A survey drone's battery hatch needs something to lie on and screw to. 200 of these drones are built a year. Measured from the nose along the fuselage, the opening in the 1.2 mm curved skin runs from 92 to 369 mm. Its half width is 45 mm at 115, 61 at 165, 74 at 250, 80 at 320 and 50 at 367. The cover is flush with the skin and equally thick. A 10 mm wide hook under its front end reaches forward to 94 mm, with its upper face about 6 mm below the outer surface. Two M3 screws hold the rear at 346 mm, 56 mm either side of the centre line, in press-in inserts of 4 mm diameter. A battery 114 mm square must lift out with its rear face at 332 mm. Air suction on the cover reaches about 20 N, and the drone stands in hot sun.

The frame must follow a doubly curved skin, so it is vacuum-formed from polycarbonate like its neighbours and grows with them in the sun. It is then routed and drilled.

It is a ring 2.5 mm thick. It reaches 4.5 mm under the fuselage skin for the bond and 5 mm past the opening's edge as a ledge for the cover. The front ledge ends above the hook's upper face, so the hook can slip under it. The ledge's underside lies 3.9 mm below the outer surface and the hook 6.1 mm, so with a plain ledge suction can lift the cover's front edge 2.2 mm into the airstream before the hook holds it. A polycarbonate pad 12 mm wide, 6 mm long and 1.5 mm thick is therefore glued under the front ledge on the centre line, before the frame is bonded in. The 0.7 mm left lets the hook tilt in, and the front edge can still lift by that much.

A 5 mm ledge is too narrow for a 4 mm insert hole. The two rear corners are therefore filled by gussets, cut along a line from 82 mm off centre at 308 to 28 mm at 372. At 332 mm that line is still 62 mm off centre, and the battery's half width is 57 mm, so it passes. A slanted cut blunts the lower edge.

The model, in CadQuery:

```python
"""Front hatch frame."""

import math
import cadquery as cq

HULL_WALL = 1.2
SKIRT = 4
DRAFT = math.tan(math.radians(2))
HULL = [(0, 0, 240, 240, 240, 2, 2), (20, 25, 215, 239, 263, 2.1, 2), (95, 56, 196, 240, 292, 2.3, 2.1),
        (200, 81, 184, 247, 334, 2.6, 2.2), (300, 93, 178, 257, 361, 2.8, 2.4), (400, 98, 176, 266, 371, 3, 2.8),
        (550, 99, 176, 275, 373, 3, 3), (700, 95, 176, 275, 369, 3, 2.9), (850, 83, 180, 270, 353, 2.9, 2.7),
        (1025, 67, 187, 262, 332, 2.7, 2.5), (1200, 51, 198, 256, 314, 2.5, 2.3), (1380, 32, 217, 256, 296, 2.3, 2.1),
        (1490, 18, 238, 260, 282, 2.1, 2), (1530, 0, 262, 262, 262, 2, 2)]
HULL_LENGTH = HULL[-1][0]
FIN_TOP = 503
FRONT_HATCH = [(0, 92), (28, 96), (45, 115), (61, 165), (74, 250), (80, 320), (75, 354), (50, 367), (0, 369)]
HATCH_FLOOR = 262
LEDGE = 5
FLANGE = 4.5
FRAME_THICK = 2.5
HOOK_PAD_WIDTH, HOOK_PAD_THICK = 12, 1.5  # glued under the front ledge, over the cover's hook
FRAME_GUSSET = [(82, 308), (28, 372)]
FRAME_FOOT_Y, FRAME_FOOT_Z, FRAME_FOOT_ANGLE = 115, 266, 12  # a slanted cut that blunts the frame's lower edge
FRONT_CATCHES = [(-56, 346), (56, 346)]  # the catches are button screws in inserts
INSERT_HOLE = 4


def between(a, b, t):
    return a + (b - a) * t


def bisect(values, x):
    """How many of the rising values are not above x."""
    return sum(v <= x for v in values)


def through(xs, rows, x):
    """The row at x, on curves that pass through the given rows and never overshoot them."""
    def slope(i, j):
        p, q = ((rows[n + 1][j] - rows[n][j]) / (xs[n + 1] - xs[n]) for n in (max(i - 1, 0), min(i, len(xs) - 2)))
        return 2 * p * q / (p + q) if p * q > 0 else 0

    k = min(max(bisect(xs, x) - 1, 0), len(xs) - 2)
    h = xs[k + 1] - xs[k]
    t = (x - xs[k]) / h
    return [(1 + 2 * t) * (1 - t) ** 2 * rows[k][j] + t * (1 - t) ** 2 * h * slope(k, j)
            + t * t * (3 - 2 * t) * rows[k + 1][j] + t * t * (t - 1) * h * slope(k + 1, j) for j in range(len(rows[0]))]


def spline(points, periodic=False):
    return cq.Edge.makeSpline([cq.Vector(p) for p in points], periodic=periodic,
                              parameters=list(range(len(points) + periodic)))


def arch(points, skirt):
    """Half a shell's section: a curve from seam to seam, closed by a drafted skirt beyond the seam."""
    a, b = cq.Vector(points[0]), cq.Vector(points[-1])
    down, out = cq.Vector(-skirt, 0, 0), cq.Vector(0, 0, -DRAFT * skirt)
    corners = [b, b + down + out, a + down - out, a]
    return cq.Wire.assembleEdges([spline(points), *(cq.Edge.makeLine(p, q) for p, q in zip(corners, corners[1:]))])


def spaced(points, count):
    """So many points at even steps along a fine outline."""
    run = [0]
    for a, b in zip(points, points[1:]):
        run.append(run[-1] + math.dist(a, b))
    spots = []
    for k in range(count):
        s = run[-1] * k / (count - 1)
        i = min(bisect(run, s), len(run) - 1) - 1
        t = (s - run[i]) / (run[i + 1] - run[i])
        spots.append(tuple(between(u, v, t) for u, v in zip(points[i], points[i + 1])))
    return spots


def rise(u, power):
    """Height of a full oval at u of its half width; power 2 is an ellipse."""
    return max(1 - abs(u) ** power, 0) ** (1 / power)


def hull_row(y, inset=0):
    """Half width, belly, waist, top and the two fullnesses at y."""
    def turn(v):
        return math.acos(1 - 2 * min(max(v / HULL_LENGTH, 0), 1))

    row, ahead, behind = (through([turn(r[0]) for r in HULL], [r[1:] for r in HULL], turn(v)) for v in (y, y - 0.5, y + 0.5))
    for i, way in ((0, -1), (1, 1), (3, -1)):
        row[i] += way * inset * math.hypot(1, behind[i] - ahead[i])
    return row


def hull_outline(y, inset=0, count=21):
    """Points (x, z) of the right half of the fuselage's section, from the top to the belly."""
    half, belly, waist, top, below, above = hull_row(y, inset)
    fine = []
    for k in range(241):
        turn, (end, power) = math.pi * k / 240, (top, above) if k <= 120 else (belly, below)
        x = half * math.sin(turn) ** (2 / power) if k < 240 else 0
        fine.append((x, waist + (end - waist - math.copysign(DRAFT * x, end - waist)) * abs(math.cos(turn)) ** (2 / power)))
    return spaced(fine, count)


def hull_z(x, y):
    """The height of the fuselage's back."""
    half, belly, waist, top, below, above = hull_row(y)
    return waist + (top - waist - DRAFT * abs(x)) * rise(x / half, above)


def on_back(x, y):
    """The plane that touches the fuselage's back at x, y."""
    normal = (hull_z(x - 0.5, y) - hull_z(x + 0.5, y), hull_z(x, y - 0.5) - hull_z(x, y + 0.5), 1)
    return cq.Plane(origin=(x, y, hull_z(x, y)), normal=normal)


def hull_body(inset):
    first, last = (math.acos(1 - 2 * y / HULL_LENGTH) for y in (0.8 + inset, HULL_LENGTH - 1.5 - inset))
    ys = [HULL_LENGTH * (1 - math.cos(between(first, last, k / 39))) / 2 for k in range(40)]
    sections = [arch([(x, y, z) for x, z in hull_outline(y, inset)], SKIRT + 1) for y in ys]
    return cq.Workplane(obj=cq.Solid.makeLoft(sections))


def front_hatch_outline(grow=0):
    edge = cq.Edge.makeSpline([cq.Vector(p) for p in FRONT_HATCH],
                              tangents=[cq.Vector(1, 0, 0), cq.Vector(-1, 0, 0)], scale=False)
    half = [edge.positionAt(k / 24) + edge.tangentAt(k / 24).cross(cq.Vector(0, 0, 1)) * grow for k in range(25)]
    points = half + [cq.Vector(-p.x, p.y, 0) for p in half[-2:0:-1]]
    return cq.Sketch().face(cq.Wire.assembleEdges([spline(points[12:] + points[:12], periodic=True)]))


def back_layer(outline, outer, inner):
    """What lies between two depths under the fuselage's back, within an outline."""
    room = cq.Workplane(origin=(0, 0, HATCH_FLOOR)).placeSketch(outline).extrude(150)
    right_side = cq.Workplane().box(200, 600, 600, centered=False)
    return (
        hull_body(outer)
        .intersect(room)
        .cut(hull_body(inner))
        .intersect(right_side)
        .mirror("YZ", union=True)
    )


FRAME_TOP_INSET = HULL_WALL + 0.17


def frame_opening():
    (x0, y0), (x1, y1) = FRAME_GUSSET
    outline = (
        front_hatch_outline(-LEDGE)
        .polygon([(-x0, 0), (x0, 0), (x0, y0), (x1, y1), (-x1, y1), (-x0, y0), (-x0, 0)], mode="i")
        .clean()
    )
    return (
        cq.Workplane()
        .placeSketch(outline)
        .extrude(FIN_TOP)
        .edges("|Z")
        .edges(cq.selectors.BoxSelector((-x0, y0, 0), (x0, y1, FIN_TOP)))
        .fillet(10)
    )


def hook_pad():
    """It narrows the gap between the front ledge and the cover's hook. Its upper half-ledge only joins it to the frame."""
    outline = cq.Sketch().push([(0, FRONT_HATCH[0][1] + LEDGE)]).rect(HOOK_PAD_WIDTH, HOOK_PAD_WIDTH)
    return back_layer(outline, FRAME_TOP_INSET + FRAME_THICK / 2, FRAME_TOP_INSET + FRAME_THICK + HOOK_PAD_THICK)


frame = (
    back_layer(front_hatch_outline(FLANGE), FRAME_TOP_INSET, FRAME_TOP_INSET + FRAME_THICK)
    .union(hook_pad())  # the opening trims its rear half, flush with the ledge
    .cut(frame_opening())
)
for spot in FRONT_CATCHES:
    frame = frame.cut(cq.Workplane(on_back(*spot)).cylinder(14, INSERT_HOLE / 2))

above_foot = (
    cq.Workplane(origin=(0, FRAME_FOOT_Y, FRAME_FOOT_Z))
    .transformed(rotate=(FRAME_FOOT_ANGLE, 0, 0))
    .box(400, 800, 400, centered=(True, True, False))
)

result = frame.intersect(above_foot)
```
